Long motor pinions in the robot's elbow need support at their far end. The support is a fixed pin in the aluminium housing, and you are designing that pin.

Zero is the housing's boss face. Below it is a reamed 12 H7 hole, 8 mm deep. Above it, a 6001 ball bearing (12 x 28 x 8) sits inside the pinion, between 3 and 11 mm; its inner ring is about 17 mm across. Motor, pinion and bearing come down together along the axis, and the fitter can't see the pin at that moment. The bearing has to slide on by hand and find its own place lengthwise.

Expect up to 300 N sideways at the bearing. The inner ring doesn't turn. The room is greased. 600 a year, two in each robot.

Strength is no issue: 300 N at 7 mm above the face bends a 12 mm pin at 2,100 / 170 = 12 MPa. Plain C45, turned from rod and left bare in the grease, is enough.

The two ends need different fits. The lower end is 12.03 mm, so it stays tight in the reamed hole; it is 7.5 mm long and leaves 0.5 below. The upper end is 11.99 mm, so the bearing slides on by hand and can float.

Between them a collar of 16 mm, 1.5 mm thick, stops the pin at the right depth when it is pressed in. It ends 1.5 mm below the bearing, which therefore never runs up against it.

For the blind assembly the tip tapers from 11.99 to 10 mm over the last 2 mm, up to 13. The taper starts at 11, where the bearing ends, so the whole ring is supported.

The part in CadQuery (millimetres):

```python
"""Pinion pin."""

import cadquery as cq

LEAD_IN = 0.5

# (radius, level) along the outside, with a lead-in on each edge that stands out
profile = [
    (0, -7.5),
    (12.03 / 2 - LEAD_IN, -7.5),
    (12.03 / 2, -7.5 + LEAD_IN),
    (12.03 / 2, 0),
    (16 / 2 - LEAD_IN, 0),
    (16 / 2, LEAD_IN),
    (16 / 2, 1.5 - LEAD_IN),
    (16 / 2 - LEAD_IN, 1.5),
    (11.99 / 2, 1.5),
    (11.99 / 2, 11),
    (10 / 2, 13),
    (0, 13),
]

result = (
    cq.Workplane("XZ")
    .polyline(profile)
    .close()
    .revolve(360, (0, 0, 0), (0, 1, 0))
)
```
